The status light of a lifting machine sits in its painted steel hood. An opal lens comes up from below through a slot, and this part finishes the slot on the outside.

Interfaces, from the slot's centre:
- slot in the hood: 302 x 18 mm, corner radius 2 mm;
- raised part of the lens: 299.4 x 15.4 mm, standing 1.5 mm above the hood's outer face;
- two M3 button-head screws at 162 mm either side, which also hold the lens and the lamp board under the hood.

It has to hide the slot's cut edge, spread the screws' pressure and leave no step beside the lens that gathers dust. People wipe it and brush past it. Sixty are needed a year.

The lens stands 1.5 mm proud, so a flat frame of 1.5 mm sheet ends flush with it. Stainless steel needs no paint, which wiping and screw heads would wear through. It is laser-cut, and its face and edges are brushed.

The window is 300 x 16 mm. That leaves 0.3 mm round the lens and covers the hood's cut edge by 1 mm on every side. The outline of 340 x 40 mm puts 8 mm of metal beyond each screw's centre and 11 mm over the paint along the slot's long sides. The two holes are 3.4 mm, so the frame can be shifted a little to centre on the lens before the screws are tightened.

The part in OpenSCAD (millimetres):

```openscad
// Light frame.

$fn = 96;

CLEAR_3 = 3.4;  // ISO 273, medium
SHEET_T = 1.5;
LIGHT_L = 340;
LIGHT_W = 40;
LENS_L = 300;
LENS_W = 16;
LIGHT_SCREW = 162;
width = LIGHT_W;
thickness = SHEET_T;
window = true;

module rounded_rectangle(l, w, r) {
    offset(r = r)
        square([l - 2 * r, w - 2 * r], center = true);
}

module strip() {
    linear_extrude(height = thickness)
        difference() {
            rounded_rectangle(LIGHT_L, width, 2);
            if (window)
                rounded_rectangle(LENS_L, LENS_W, 2);
            for (x = [-LIGHT_SCREW, LIGHT_SCREW])
                translate([x, 0])
                    circle(d = CLEAR_3);
        }
}

strip();
```
